Frame of a shielded cable port on a server card; it guides the plug and keeps cable forces off the soldered contacts. Datum, in mm: x from the port's middle, y inward from the bracket's outer face, z from the board's top.

- Plug: snout 17.2 x 5.6, centred at z 4. Keys 0.8 wide at the left wall (z 5.4) and roof (x 0.7); a 1.2 slot in the roof at x -1.2. Latches need 2.4 x 1.3 windows at x ±4.3, y -1.5.
- Receptacle: 13.4 wide, 5.35 high, y 17.5 to 26.8; its lanes leave rearward on the board.
- Bracket: inner face at y 0.86, window 19.8 x 8.2 centred at z 4.1. A seal 2 thick when squeezed needs a seat all round.
- Board: 1.57 thick, notched 26.2 wide back to y 4.76; nothing below z 0.35 ahead of the seat, except the seal.
- Cover: 0.2 spring steel, 20.9 wide inside, closes the open top. Each side snaps on by two windows 3.3 x 2.3 at y 14.5 and 22, centred at z 2.6; behind y 27.7 the sides end at z 5.5, over a wedge on each flank.
- Loads: 55.5 N inward, 49 N outward.
- 100,000 a year.

Keys, guide, seal seat and screw bosses all belong in one stiff piece, so it is die-cast in zinc, then plated with copper and nickel to conduct.

The guide leaves 0.07 mm a side round the snout. A slide forms only the first 11 mm, where 0.5 degrees of draft adds 0.10 mm a side at the mouth. Behind it the die halves shape a level floor from above and a bridge from below, with no draft along the plug.

The seat is 25 mm wide and reaches 1.6 mm below the board's top, through the notch. Four cored holes of 1.85 mm take thread-forming M2 screws through the board. Two 1.9 mm pegs locate the cage; alone they would see 55.5 / (2 x 2.84) = 10 MPa. The latches bear on the windows with 49 / (2 x 2.4 x 0.85) = 12 MPa.

A low arch in the rear wall passes the lanes. The nose walls are under 1 mm, the thinnest places to fill.

CAD program (FreeCAD, mm):

```python
"""Cage."""

import FreeCAD as App
import Part
from FreeCAD import Vector
from math import degrees, radians, sqrt, tan

SHEET = 0.86
CONTACT_PITCH = 0.8
OUTER_WAYS = 13
OUTER_Y = 17.5
HOUSING_L = 9.3
HOUSING_SIDE = 0.8
SLOT_SIDE = 1.1
PEG_L = 1.2
NOSE_W, NOSE_LOW, NOSE_H, NOSE_OUT, NOSE_CHAMFER = 19, 0.4, 7.8, 3.5, 0.4  # the PCIe CEM connector zone begins 0.35 over the board
SNOUT_W, SNOUT_H, SNOUT_Z, SNOUT_PLAY = 17.2, 5.6, 4, 0.07  # the plug's snout and its play a side; snout, keys and latches are estimates
GUIDE_W, GUIDE_H = SNOUT_W + 2 * SNOUT_PLAY, SNOUT_H + 2 * SNOUT_PLAY
FLOOR_Z, ROOF_Z = SNOUT_Z - GUIDE_H / 2, SNOUT_Z + GUIDE_H / 2
ROOF_END, BRIDGE_FROM, BRIDGE_TO = 7.5, 21, 25  # behind the throat, level floor, walls and bridge guide the snout to its tip
THROAT_DRAFT, LEAD_IN = 0.5, 0.3
KEY_SLOT_X, KEY_SLOT_W, KEY_SLOT_END = -1.2, 1.2, -0.4
KEY_RIB, KEY_RIB_X, KEY_RIB_Z = 0.8, 0.7, 5.4
LATCH_X, LATCH_Y, LATCH_W, LATCH_L = 4.3, -1.5, 2.4, 1.3
CAGE_W, CAGE_END, CAGE_WALL, CAGE_R = 20.7, 34.6, 1.6, 0.6
DRAFT, CORE_DRAFT, PARTING = 1, 2.5, 1.6
GASKET_GAP = 2
GASKET_WEB = 2
SEAT_Y, SEAT_W = SHEET + GASKET_GAP, 25  # the gasket's seat runs all round the nose, through a notch in the board
BOSS_D = 4.2
CORED_D, CORED_DEPTH = 1.85, 5.2  # the screws form their own thread
CAGE_BOSSES = [(side * x, y) for x, y in ((10.9, 8.2), (7.9, 32.1)) for side in (-1, 1)]
CAGE_PEGS = [(side * 8.5, 14) for side in (-1, 1)]
CAGE_PEG_D = 1.9
WELL_GAP, ARCH_W, ARCH_H = 0.6, 10.6, 0.6  # the floor is open round the receptacle, and the lanes pass under the rear wall
WEDGE_Y, WEDGE_L, WEDGE_H, WEDGE_OUT = 30.2, 4.4, 5.2, 0.9
LUG_YS, LUG_L, LUG_H, LUG_OUT = (14.5, 22), 3, 2, 0.4

X, Y = Vector(1, 0, 0), Vector(0, 1, 0)


def tapered(plan, levels):
    """A solid through the plan at each (z, inset).

    The plan runs counterclockwise. Each of its points has its outward direction
    and the centre of the arc to the next point, or None for a straight side.
    """
    rings = [
        [point - out * inset + Vector(0, 0, z) for point, out, _ in plan]
        for z, inset in levels
    ]
    ends = (rings[0], rings[-1])
    outlines = ([], [])
    faces = []
    for i, (_, out, centre) in enumerate(plan):
        j = (i + 1) % len(plan)
        if centre is None:
            for low, high in zip(rings, rings[1:]):
                side = Part.makePolygon([low[i], low[j], high[j], high[i], low[i]])
                faces.append(Part.Face(side))
            for outline, ring in zip(outlines, ends):
                outline.append(Part.makeLine(ring[i], ring[j]))
        else:
            next_out = plan[j][1]
            axis, turn = out.cross(next_out), degrees(out.getAngle(next_out))
            for low, high in zip(rings, rings[1:]):
                faces.append(Part.makeLine(low[i], high[i]).revolve(centre, axis, turn))
            half_turn = App.Rotation(axis, turn / 2)
            for outline, ring in zip(outlines, ends):
                middle = centre + half_turn.multVec(ring[i] - centre)
                outline.append(Part.Arc(ring[i], middle, ring[j]).toShape())
    faces += [Part.Face(Part.Wire(outline)) for outline in outlines]
    return Part.makeSolid(Part.makeShell(faces))


def drafted(plan, height, angle, foot=0, chamfer=0):
    """A cast form that narrows both ways from the parting."""
    slope = tan(radians(angle))
    levels = [(foot, (PARTING - foot) * slope), (PARTING, 0)]
    if chamfer:
        levels.append((height - chamfer, (height - chamfer - PARTING) * slope))
    levels.append((height, (height - PARTING) * slope + chamfer))
    return tapered(plan, levels)


def round_corner(centre, radius, before, after, next_centre=None):
    """The plan points of an arc between two outward directions."""
    return [
        (centre + before * radius, before, centre),
        (centre + after * radius, after, next_centre),
    ]


def rounded(width, length, radius, start):
    """A rounded rectangle that begins at the given y."""
    plan = []
    for before, after in ((X, Y), (Y, -X), (-X, -Y), (-Y, X)):
        corner = before + after
        centre = Vector(
            corner.x * (width / 2 - radius),
            start + length / 2 + corner.y * (length / 2 - radius),
            0,
        )
        plan += round_corner(centre, radius, before, after)
    return plan


def contact_span(ways):
    return (ways - 1) * CONTACT_PITCH


def housing_width(ways):
    return contact_span(ways) + 2 * (SLOT_SIDE + HOUSING_SIDE)


def flipped(v):
    return Vector(-v.x, v.y, v.z)


def cage_opening():
    """The room behind the bridge, open above and below."""
    half, back = CAGE_W / 2 - CAGE_WALL, CAGE_END - CAGE_WALL
    x, y = CAGE_BOSSES[-1]
    boss = Vector(x, y, 0)
    reach = BOSS_D / 2 + CAGE_R
    # the corners where the rear bosses meet the side and rear walls
    side_x, back_y = half - CAGE_R, back - CAGE_R
    side = Vector(side_x, y - sqrt(reach**2 - (side_x - x) ** 2), 0)
    rear = Vector(x - sqrt(reach**2 - (back_y - y) ** 2), back_y, 0)
    from_side = (boss - side).normalize()
    from_rear = (boss - rear).normalize()
    plan = [
        (Vector(-half, BRIDGE_TO, 0), -X - Y, None),
        (Vector(half, BRIDGE_TO, 0), X - Y, None),
        *round_corner(side, CAGE_R, X, from_side, boss),
        *round_corner(rear, CAGE_R, from_rear, Y),
        *round_corner(flipped(rear), CAGE_R, Y, flipped(from_rear), flipped(boss)),
        *round_corner(flipped(side), CAGE_R, flipped(from_side), -X),
    ]
    return drafted(plan, NOSE_H, -CORE_DRAFT)


def throat_section(grow, y):
    """The outline of the keyed passage, with every side moved out by the given amount."""
    side, floor, roof = GUIDE_W / 2 + grow, FLOOR_Z - grow, ROOF_Z + grow
    rib = KEY_RIB / 2 - grow
    side_tip = -GUIDE_W / 2 + 1.5 * KEY_RIB - grow
    roof_tip = ROOF_Z - KEY_RIB + grow
    points = [
        (-side, floor),
        (side, floor),
        (side, roof),
        (KEY_RIB_X + rib, roof),
        (KEY_RIB_X + rib, roof_tip),
        (KEY_RIB_X - rib, roof_tip),
        (KEY_RIB_X - rib, roof),
        (-side, roof),
        (-side, KEY_RIB_Z + rib),
        (side_tip, KEY_RIB_Z + rib),
        (side_tip, KEY_RIB_Z - rib),
        (-side, KEY_RIB_Z - rib),
    ]
    return Part.makePolygon([Vector(x, y, z) for x, z in points + points[:1]])


def throat():
    """The keyed passage through the nose, with its lead-in."""
    length = ROOF_END + NOSE_OUT
    way = Part.makeLoft(
        [
            throat_section(0, ROOF_END),
            throat_section(length * tan(radians(THROAT_DRAFT)), -NOSE_OUT),
        ],
        True,
        True,
    )
    side = GUIDE_W / 2 + LEAD_IN
    low, high = FLOOR_Z - LEAD_IN, ROOF_Z + LEAD_IN
    inset = 2 * LEAD_IN * tan(radians(30))
    lead_in = Part.makeWedge(
        -side, -NOSE_OUT, low, low + inset, -side + inset,
        side, -NOSE_OUT + 2 * LEAD_IN, high, high - inset, side - inset,
    )
    return way.fuse(lead_in)


def guide_room(level, to, start, end):
    """A length of the guide that opens from its floor or its roof, so that it needs no draft along the plug."""
    grow = abs(to - level) * tan(radians(CORE_DRAFT))
    sections = []
    for z, out in ((level, 0), (to, grow)):
        side, front, back = GUIDE_W / 2 + out, start - out, end + out
        sections.append(
            Part.makePolygon(
                [
                    Vector(-side, front, z),
                    Vector(side, front, z),
                    Vector(side, back, z),
                    Vector(-side, back, z),
                    Vector(-side, front, z),
                ]
            )
        )
    return Part.makeLoft(sections, True, True)


def trough():
    return guide_room(FLOOR_Z, NOSE_H, ROOF_END, BRIDGE_FROM - GUIDE_H * tan(radians(CORE_DRAFT)))


def vault():
    return guide_room(ROOF_Z, 0, BRIDGE_FROM, BRIDGE_TO)


def cored_holes():
    tip = CORED_D / 2 - CORED_DEPTH * tan(radians(DRAFT))
    return Part.makeCompound(
        [Part.makeCone(CORED_D / 2, tip, CORED_DEPTH, Vector(x, y, 0)) for x, y in CAGE_BOSSES]
    )


lug = [(-0.2, PARTING), (LUG_OUT, PARTING), (LUG_OUT - 0.05, PARTING + 0.6), (-0.2, PARTING + LUG_H)]
wedge = [(-0.2, 0), (WEDGE_OUT - 0.05, 0), (WEDGE_OUT, PARTING), (-0.2, WEDGE_H)]
nose_right, nose_left = Vector(NOSE_W / 2, SEAT_Y, 0), Vector(-NOSE_W / 2, SEAT_Y, 0)
rear_x, rear_y = CAGE_W / 2 - CAGE_R, CAGE_END - CAGE_R
plan = [
    (Vector(-NOSE_W / 2, -NOSE_OUT, 0), -X - Y, None),
    (Vector(NOSE_W / 2, -NOSE_OUT, 0), X - Y, None),
    *round_corner(nose_right, 0, X, -Y),
    (Vector(CAGE_W / 2, SEAT_Y, 0), X - Y, None),
    *round_corner(Vector(rear_x, rear_y, 0), CAGE_R, X, Y),
    *round_corner(Vector(-rear_x, rear_y, 0), CAGE_R, Y, -X),
    (Vector(-CAGE_W / 2, SEAT_Y, 0), -X - Y, None),
    *round_corner(nose_left, 0, -Y, -X),
]
seat = rounded(SEAT_W, CAGE_WALL, 0.4, SEAT_Y)

cage = drafted(plan, NOSE_H, DRAFT, chamfer=NOSE_CHAMFER)
cage = cage.cut(  # the nose stands clear of the board's plane
    Part.makeBox(
        SEAT_W,
        NOSE_OUT + SEAT_Y + CAGE_WALL / 2,
        NOSE_LOW,
        Vector(-SEAT_W / 2, -NOSE_OUT, 0),
    )
)
cage = cage.fuse(drafted(seat, NOSE_H + GASKET_WEB, DRAFT, NOSE_LOW - GASKET_WEB))
slope = tan(radians(DRAFT))
for x, y in CAGE_BOSSES[:2]:
    r, rise = BOSS_D / 2, NOSE_H - PARTING
    upper = Part.makeCone(r, r - rise * slope, rise, Vector(x, y, PARTING))
    lower = Part.makeCone(r - PARTING * slope, r, PARTING, Vector(x, y, 0))
    cage = cage.fuse(upper.fuse(lower))
for y, length, section in (*[(y, LUG_L, lug) for y in LUG_YS], (WEDGE_Y, WEDGE_L, wedge)):  # the cover snaps over the lugs
    outline = [Vector(CAGE_W / 2 + out, y - length / 2, z) for out, z in section + section[:1]]
    catch = Part.Face(Part.makePolygon(outline)).extrude(Vector(0, length, 0))
    cage = cage.fuse(catch).fuse(catch.mirror(Vector(0, 0, 0), X))
for x, y in CAGE_PEGS:
    r = CAGE_PEG_D / 2
    cage = cage.fuse(Part.makeCone(r - PEG_L * slope, r, PEG_L, Vector(x, y, -PEG_L)))
cage = cage.removeSplitter()
for room in (throat(), trough(), vault(), cage_opening(), cored_holes()):
    cage = cage.cut(room)
well = rounded(housing_width(OUTER_WAYS) + 2 * WELL_GAP, HOUSING_L, CAGE_R, OUTER_Y - WELL_GAP)
cage = cage.cut(tapered(well, [(0, 0), (PARTING, PARTING * tan(radians(CORE_DRAFT)))]))
cage = cage.cut(
    Part.makeBox(
        ARCH_W,
        2 * CAGE_WALL,
        ARCH_H,
        Vector(-ARCH_W / 2, CAGE_END - 1.5 * CAGE_WALL, 0),
    )
)
# latch windows and key slot
for x in (-LATCH_X, LATCH_X):
    cage = cage.cut(
        Part.makeBox(
            LATCH_W,
            LATCH_L,
            NOSE_H - SNOUT_Z,
            Vector(x - LATCH_W / 2, LATCH_Y - LATCH_L / 2, SNOUT_Z),
        )
    )
cage = cage.cut(
    Part.makeBox(
        KEY_SLOT_W,
        NOSE_OUT,
        NOSE_H - SNOUT_Z,
        Vector(KEY_SLOT_X - KEY_SLOT_W / 2, KEY_SLOT_END - NOSE_OUT, SNOUT_Z),
    )
)

result = cage.removeSplitter()
Part.show(result)
```
